If the oil line of a hand pump is blocked, this valve must let the oil back into the tank. It should stay shut at 15 bar and open below 20.

The datum is the flat top of a vertical boss in the tank, with an M12x1 hole, 12.5 mm of thread deep. Pressure comes from below, through a cross hole whose upper edge is 13 mm down; keep clear of it. A copper ring, 16 x 12.2 x 1.5 mm, seals on the boss. Above it is open tank, reached with a socket spanner from the top.

Your part houses a 4.5 mm steel ball, a spring (4.5 mm outside, 0.6 mm wire, 13.8 mm free, 2.8 N/mm) and a stop: a bridge 6.34 mm across and 2.5 mm thick, whose pin reaches 6.7 mm towards the ball and allows 1 mm of lift. 10,000 a year, in mineral oil.

Opening pressure is spring force over seat area. A 3.2 mm seat has 8.0 mm². With the stop's shoulder 13 mm from the tip, the spring is squeezed 5.4 mm and gives 15 N, so the valve opens at 1.87 MPa, between the two limits. The same shoulder sets the ball's 1 mm lift.

The body is turned from 17 mm hexagon brass, so the bar's own flats take the spanner and cover the 16 mm ring. The stem is 14 mm long. On the 1.5 mm ring it reaches 12.5 mm down, half a millimetre above the cross hole. An undercut 2 mm wide behind the thread lets the hexagon pull down flat on the ring.

Seat, 5.8 mm ball room and 6.3 mm bore are cut from the open end in one chucking, so the ball meets its seat squarely. The stop is pressed in 0.04 mm tight, and oil leaves past it through the open top.

CAD program (CadQuery, mm):

```python
"""Relief body."""

from math import cos, radians, tan
import cadquery as cq

RELIEF_PORT = 12
BALL_ROOM = 5.8
SEAT = 3.2
SEAT_T = 1.5
BALL_STOP_Z = 13
BALL_STOP_BORE = 6.3
RELIEF_L, RELIEF_NOSE, RELIEF_STEM, RELIEF_HEX, UNDERCUT = 22, 3, 14, 17, 2
CHAMFER, THREAD_CHAMFER = 0.5, 0.7


def slope(angle):
    return tan(radians(angle))


def point(d, to=0):
    """Length of a 118 degree drill point between two diameters."""
    return (d - to) / 2 / slope(59)


def turned(*outline):
    """A solid of revolution about Z from (radius, z) corners."""
    return cq.Workplane("XZ").polyline(outline).close().revolve(360, (0, 0), (0, 1))


def stem(d, nose, length, undercut=0):
    """A threaded stem from its tip at z = 0, with a plain nose before the thread and an undercut behind it."""
    root = d / 2 - THREAD_CHAMFER
    thread = turned((0, nose), (root, nose), (d / 2, nose + THREAD_CHAMFER), (d / 2, length - undercut), (0, length - undercut))
    return cq.Workplane("XY").circle(root).extrude(length).union(thread)


def hex_chamfer(flats, z=0):
    """Diameter and z at both ends of the cone that takes the points off a hexagon under z."""
    return (flats - 0.4, z), (flats + 2.6, z - 0.9)


def hexagon(flats, height):
    """A length of hexagon bar from z = 0, its corners chamfered at both ends."""
    edge = [(d / 2, -z) for d, z in hex_chamfer(flats)]
    blank = turned((0, 0), *edge, *[(r, height - z) for r, z in edge[::-1]], (0, height))
    return cq.Workplane("XY").polygon(6, flats / cos(radians(30))).extrude(height).intersect(blank)


def valve_room(length):
    """The inside of a valve, from its seat at z = 0 along the flow."""
    return turned((0, 0), (SEAT / 2, 0), (SEAT / 2, SEAT_T), (BALL_ROOM / 2, SEAT_T + point(BALL_ROOM, SEAT)),
                  (BALL_ROOM / 2, BALL_STOP_Z), (BALL_STOP_BORE / 2, BALL_STOP_Z), (BALL_STOP_BORE / 2, length - CHAMFER),
                  (BALL_STOP_BORE / 2 + 0.15, length), (0, length))


result = (
    stem(RELIEF_PORT, RELIEF_NOSE, RELIEF_STEM, UNDERCUT)
    .union(hexagon(RELIEF_HEX, RELIEF_L - RELIEF_STEM).translate((0, 0, RELIEF_STEM)))
    .cut(valve_room(RELIEF_L))
)
```
